This shaft takes the live-tool drive round a right angle inside a lathe turret and carries the dog that turns the tool. Its gear runs 1:1 with a mitre gear of 20 teeth, module 3, with a left-hand 35° spiral and teeth 13 mm long.

Distances along the shaft start where the two axes cross.
- A shim 25 × 35 × 0.5 mm ends at 44 mm.
- Two angular contact bearings, 25 mm bore and 12 mm wide, lie at 44–56 and 72–84 mm, with a spacer between their inner rings.
- An M25 × 1.5 nut, 12 mm wide, follows from 84 mm.
- The dog's socket is 20 mm across, from 97 to 121 mm, with a 6 mm cross pin at 112 mm.

The gear end has to pass through a 68 mm opening. Peaks reach 40 N·m, and ten-minute bursts 5,000 rpm, in grease. 200 a year are wanted.

Gear and shaft are one piece, so no joint between them adds run-out or play. The blank is turned from 16MnCr5, the teeth are cut on a five-axis mill and carburised, and the bearing seats are ground. The teeth are then lapped with their mate.

There are 20 right-hand spiral teeth. Over their 13 mm length the 35° spiral shifts them by 13 × tan 35° = 9.1 mm. That is more than the mean pitch of 8 mm, so one pair takes over before the last lets go, which helps at 5,000 rpm. The gear is 64.2 mm across and passes the 68 mm opening.

A 32 mm shoulder at 43.5 mm backs the shim, which sets the mesh. The bearing seat is 25.01 mm, and a 22.5 mm groove separates it from the nut's thread.

The stub for the dog is 19.97 mm across. At its 6 mm pin hole the peak torque gives 40,000/(π × 20³/16 − 20² × 6/6) = 34 N/mm².

CAD program (CadQuery, mm):

```python
"""Bevel shaft. Spiral mitre gear; the pair, one of each hand, is lapped together."""

import math
import cadquery as cq

FIT = 0.03
TIGHT = 0.01  # on the bearing seat's diameter
RELIEF = (0.6, 2.5)  # grinding reliefs: depth, width
ROOT_R, TOOL_R = 0.6, 0.5  # inside corners: at the stub's shoulder; in the grinding relief
B7005 = (25, 47, 12)
BACKLASH = 0.08
BEVEL_M, BEVEL_TEETH, BEVEL_FACE, BEVEL_SPIRAL = 3, 20, 13, 35
BEVEL_CONE = BEVEL_M * BEVEL_TEETH / math.sqrt(2)  # the cone distance, and the pitch radius on the back cone
INNER_S = 44
NUT_S = 84
STUB_S = 97
CROSS_PIN_S = 112
END_S = 120
SHIM_T = 0.5
STUB_D = 20


def half_tooth(module, teeth, r):
    """Half the angle that a 20 degree involute tooth fills at radius r, in radians."""
    pressure = math.radians(20)
    roll = math.acos(min(1, module * teeth / 2 * math.cos(pressure) / r))
    return (math.pi / 2 - BACKLASH / module) / teeth + math.tan(pressure) - pressure - math.tan(roll) + roll


def on_back(h, f=1):
    """Radius and z, h above the pitch cone."""
    return f * (BEVEL_CONE + h) / math.sqrt(2), f * (BEVEL_CONE - h) / math.sqrt(2)


def bevel_blank():
    """A mitre gear's cones on its shaft. Origin: their apex."""
    toe, stub = 1 - BEVEL_FACE / BEVEL_CONE, (STUB_D - FIT) / 2
    heel, nose = on_back(-2.5 * BEVEL_M), on_back(-2.5 * BEVEL_M, toe)
    r, seat = B7005[0] / 2, (B7005[0] + TIGHT) / 2
    shoulder = INNER_S - SHIM_T
    floor, runout = r - RELIEF[0], shoulder + RELIEF[1]
    centre_r = 2
    return (
        cq.Workplane("XZ")
        .moveTo(0, nose[1])
        .lineTo(*nose)
        .lineTo(*on_back(BEVEL_M, toe))
        .lineTo(*on_back(BEVEL_M))
        .lineTo(*heel)
        .lineTo(16 + 2, heel[1])
        .tangentArcPoint((16, heel[1] + 2), relative=False)
        .lineTo(16, shoulder)
        # grinding relief
        .lineTo(floor + TOOL_R, shoulder)
        .tangentArcPoint((floor, shoulder + TOOL_R), relative=False)
        .lineTo(floor, runout - TOOL_R)
        .tangentArcPoint((floor + TOOL_R, runout), relative=False)
        .lineTo(seat, runout)
        # bearing seat and nut thread
        .lineTo(seat, NUT_S - 1)
        .lineTo(r - 1.25, NUT_S - 1)
        .lineTo(r - 1.25, NUT_S + 2)
        .lineTo(r, NUT_S + 2)
        .lineTo(r, STUB_S - 1)
        .lineTo(r - 1, STUB_S)
        # stub, with a centre hole in its end
        .lineTo(stub + ROOT_R, STUB_S)
        .tangentArcPoint((stub, STUB_S + ROOT_R), relative=False)
        .lineTo(stub, END_S - 1)
        .lineTo(stub - 1, END_S)
        .lineTo(centre_r, END_S)
        .lineTo(0, END_S - centre_r / math.tan(math.radians(30)))
        .close()
        .revolve(360, (0, 0, 0), (0, 1, 0))
    )


hand = 1

cone, lead, flank = BEVEL_CONE, hand * math.tan(math.radians(BEVEL_SPIRAL)), []
for h in (-1.2, -0.8, -0.4, 0, 0.4, 0.8, 1.2):
    r = cone + h * BEVEL_M
    angle = math.pi * BEVEL_M / 2 / cone - half_tooth(BEVEL_M, 2 * cone / BEVEL_M, r) + BACKLASH / 2 / cone
    flank.append((r * math.cos(angle) - cone, r * math.sin(angle)))

sections = []
for f in (0.6, 0.7, 0.8, 0.9, 1.01, 1.1):  # of the cone distance
    turn = math.sqrt(2) * lead * math.log(f)
    x, y, reach = math.cos(turn), math.sin(turn), cone * f / math.sqrt(2)
    plane = cq.Plane(origin=(reach * x, reach * y, reach), xDir=(x, y, -1), normal=(x, y, 1))
    sides = [[(f * h, f * (side * w + lead * (h * h + w * w) / 2 / cone)) for h, w in flank] for side in (1, -1)]
    section = cq.Workplane(plane).spline(sides[0]).lineTo(*sides[1][-1]).spline(sides[1][::-1]).close()
    sections.append(section.val())
gap = cq.Workplane(obj=cq.Solid.makeLoft(sections))

shaft = bevel_blank()
for k in range(BEVEL_TEETH):
    shaft = shaft.cut(gap.rotate((0, 0, 0), (0, 0, 1), 360 * (k + 0.5) / BEVEL_TEETH))

cross_pin = cq.Workplane("YZ", origin=(0, 0, CROSS_PIN_S)).circle(6 / 2).extrude(STUB_D, both=True)
result = shaft.cut(cross_pin)
```
